A sprung arm that carries a drive wheel swings 5.7 degrees each way on this pin, in a fork under an indoor robot. The fork is 58 mm wide over its cheeks, with a 32.4 mm gap and 10 H7 bores; the arm in the gap has two plain polymer bushes of 10 mm bore and measures 32 mm over their flanges, and an M8 washer and lock nut, 10.8 mm thick together, close the inner end. At worst the wheel takes 400 N upward, 39 mm to one side of the arm's middle; floors may be damp from cleaning, and 400 pins are needed a year.

The sideways offset governs: 400 N x 39 mm twists the arm with 15.6 N m, and the pin sees at most half of that in bending. On a 9.97 mm shank that is 7,800/97 = 80 MPa, easy for C45 steel.

The shank is 58.2 mm long, 0.2 mm more than the fork. The nut therefore locks against the shoulder and cannot squeeze the cheeks onto the arm. At 9.97 mm it slides into the H7 bores and turns freely in the bushes.

It is turned from bar in one piece: a head 15 x 4 mm, the shank, and an M8 end 14 mm long. A groove 2 mm wide and 6.2 mm across lets the thread run out, and it lies outside the fork, where there is no bending. A 2 mm slot in the head holds the pin while the nut is tightened. Zinc plating keeps off rust.

The part in FreeCAD (millimetres):

```python
"""Pivot pin. A shoulder pin, longer than the fork is wide so that its nut cannot pinch the arm; the underside of its head is at z = 0."""

import FreeCAD as App
import Part
from FreeCAD import Vector

PIN_D = 10
PIVOT_CHAMFER = 0.4
CLEVIS_W = 58
PIN_HEAD, PIN_SHANK, PIN_THREAD, PIN_PLAY, PIN_SLOT = (15, 4), CLEVIS_W + 0.2, 14, 0.03, 2
PIN_RELIEF, THREAD_LEAD = (6.2, 2), 0.8

head_r = PIN_HEAD[0] / 2
shank_r = (PIN_D - PIN_PLAY) / 2
thread_r = 4  # M8
relief_r = PIN_RELIEF[0] / 2
bottom = -PIN_HEAD[1]
top = PIN_SHANK + PIN_THREAD

# Half section as (radius, z), turned about the pin's axis
outline = [
    (0, bottom),
    (head_r - PIVOT_CHAMFER, bottom),
    (head_r, bottom + PIVOT_CHAMFER),
    (head_r, 0),
    (shank_r, 0),
    (shank_r, PIN_SHANK - PIVOT_CHAMFER),
    (shank_r - PIVOT_CHAMFER, PIN_SHANK),
    (relief_r, PIN_SHANK),
    (relief_r, PIN_SHANK + PIN_RELIEF[1]),
    (thread_r, PIN_SHANK + PIN_RELIEF[1]),
    (thread_r, top - THREAD_LEAD),
    (thread_r - THREAD_LEAD, top),
    (0, top),
    (0, bottom),
]
profile = Part.Face(Part.makePolygon([Vector(r, 0, z) for r, z in outline]))
pin = profile.revolve(Vector(0, 0, 0), Vector(0, 0, 1), 360)

# Screwdriver slot across the head
slot = Part.makeBox(2 * PIN_HEAD[0], PIN_SLOT, PIN_SLOT, Vector(-PIN_HEAD[0], -PIN_SLOT / 2, bottom))
pin = pin.cut(slot)

result = pin
Part.show(result)
```
